Requirements for the tip of a cart's leg, which holds a front wheel:
- The leg behind it is square steel tube, 63.5 mm outside with 4.76 mm walls, and runs 26 mm above the floor. It ends 66 mm behind the wheel's axle; this piece carries on from there.
- A flat cap closes the front, 44 mm ahead of the axle.
- The wheel is 80 mm in diameter and 50 wide, on a 12 mm axle 40 mm above the floor. A 1.8 mm spacer stands on each side of it.
- The wheel goes in and out from below.
- The top must stay under 100 mm from the floor.
- Worst load: 3.0 kN upward on the axle.
- Both legs need one: 300 a year.

The leg's own tube already has the right width: 63.5 − 2 × 4.76 = 54 mm inside, for 53.6 mm of wheel and spacers. So the fork is a 110 mm length of the same S235 tube, and welds to the leg wall to wall. As a short piece it is easy to clamp for milling, which a whole leg isn't.

The 54 mm hold only for tube of nominal size. A wall may come 10% thick, which takes 2 × 0.476 = 0.95 mm and leaves 53.0 mm, too little for wheel and spacers. So each fork is measured inside once it is welded, and for a tight one the two spacers are faced down until the wheel goes in with 0.2 mm of play.

The underside is milled away from 46 mm behind the axle to the tip. That leaves 6 mm behind the wheel, so it drops in past the 6 mm corners of the cut. Above the wheel 4.7 mm stay free, and the top is at 89.5 mm.

The axle bears in both side walls: 3,000 / (2 × 12 × 4.76) = 26 N/mm². Its holes are reamed in line after welding, so distortion doesn't tilt the wheel.

The lower front edge has a 14 mm bevel.

The part in CadQuery (millimetres):

```python
"""Wheel fork.

x runs forward, with the axle at 445; y and z start in the middle of the tube, 57.75 above the floor.
"""

import cadquery as cq

T_PANEL = 3.04
BODY_Z = 26  # lower body: ground clearance
LEG, LEG_WALL, LEG_R, LEG_TIP = 63.5, 4.76, 7, 492
LEG_Z = BODY_Z + LEG / 2
LEG_INSIDE, LEG_BEVEL = LEG - 2 * LEG_WALL, 14
WHEEL_X = 445
WHEEL_D = 80
AXLE_D = 12
WHEEL_WINDOW, WINDOW_R = WHEEL_X - 46, 6  # where the opening under the wheel begins
FORK_X = WHEEL_WINDOW - 20  # the leg's end is milled as a short length, welded on and dressed flush


def square_bar(start, end, width, r):
    return (
        cq.Workplane("YZ", origin=(start, 0, 0))
        .rect(width, width)
        .extrude(end - start)
        .edges("|X")
        .fillet(r)
    )


def square_tube(start, end):
    return square_bar(start, end, LEG, LEG_R).cut(
        square_bar(start, end, LEG_INSIDE, LEG_R - LEG_WALL)
    )


half, tip = LEG / 2, LEG_TIP - T_PANEL

window = (
    cq.Workplane("XY", origin=(WHEEL_WINDOW, 0, -half))
    .box(tip - WHEEL_WINDOW, LEG_INSIDE, LEG_R + 1, centered=(False, True, False))
    .edges("|Z and <X")
    .fillet(WINDOW_R)
)
bevel = (
    cq.Workplane("XZ")
    .polyline([(tip - LEG_BEVEL, -half), (tip, -half), (tip, LEG_BEVEL - half)])
    .close()
    .extrude(half, both=True)
)
axle = (
    cq.Workplane("XZ")
    .center(WHEEL_X, WHEEL_D / 2 - LEG_Z)
    .circle(AXLE_D / 2)
    .extrude(half, both=True)
)

result = square_tube(FORK_X, tip).cut(window).cut(bevel).cut(axle)
```
